- A straight bar that carries two suction cups, one on each side of a robot's main beam. Cups are set along it by hand.
- Datum: the bar's middle, which is welded to a 100 mm wide shoe.
- The cup sliders are made for a 35 mm square bar. They travel from 75 to 642 mm out on each side, measured at their middle, and reach 25 mm further.
- A removable 6 mm pin, with a head 9 mm across, must stop each slider at the outer end.
- A steel stiffener, 490 x 23.5 x 20 mm, lies inside the middle, its 23.5 mm depth toward the glass, held by 6 mm pins at ±45 and ±230 mm.
- Worst load: 2.45 kN square to the glass at one slider, fully out.
- Wet, often scratched by sliding; 60 a year.

The worst moment is at the shoe's edge: 2.45 kN x 0.592 m = 1.45 kNm. A 35 mm square tube with a 5 mm wall has a modulus of about 4,800 mm³ after its rounded corners, so alone it would see 300 MPa. The stiffener takes about a fifth and leaves 240 MPa, which S355 at 355 MPa allows. Past the stiffener's end the moment has dropped to 0.97 kNm, or 200 MPa.

The tube is sawn to 1,380 mm. Holes of 6.2 mm at ±672 mm go through it toward the glass and take the stop pins, just outside the sliders' last place.

The stiffener's pins go through sideways, at half height, where bending stress is lowest. Their holes are drilled and reamed through tube and stiffener together, so all four pins fit tightly. Zinc plating, done after the shoe is welded on, protects it, since paint would be scraped off.

CAD program (build123d, mm):

```python
"""Cross arm, drawn along Z about its middle; Y points toward the glass."""

from build123d import *

BAR_W = 35
DETENT_HOLE = 6.2
CROSS_L = 1380
CROSS_PIN_Y = 672
CROSS_WALL, CROSS_R = 5, 6
CORE_PINS = (-230, -45, 45, 230)
CORE_SEAT = 5.97
RIGHT = (1, 0, 0)
BACK = (0, 1, 0)
UP = (0, 0, 1)
SIDES = (-1, 1)
CUT = Mode.SUBTRACT


def at(point, z=UP, x=None):
    """A place whose Z points along z."""
    return Plane(Vector(point), x_dir=x, z_dir=z).location


def box_section(width, height, wall, radius):
    with BuildSketch() as sketch:
        RectangleRounded(width, height, radius)
        RectangleRounded(width - 2 * wall, height - 2 * wall, radius - wall, mode=CUT)
    return sketch.sketch


def boss(points, way, diameter, length, mode=Mode.ADD):
    """Cylinders that start at points and run along way."""
    with Locations(*[at(p, way) for p in points]):
        Cylinder(diameter / 2, length, align=(Align.CENTER, Align.CENTER, Align.MIN), mode=mode)


def bore(points, way, diameter, depth):
    boss(points, way, diameter, depth, CUT)


with BuildPart() as arm:
    extrude(box_section(BAR_W, BAR_W, CROSS_WALL, CROSS_R), CROSS_L / 2, both=True)
    bore([(0, -BAR_W / 2, s * CROSS_PIN_Y) for s in SIDES], BACK, DETENT_HOLE, BAR_W)
    bore([(-BAR_W / 2, 0, z) for z in CORE_PINS], RIGHT, CORE_SEAT, BAR_W)

result = arm.part
```
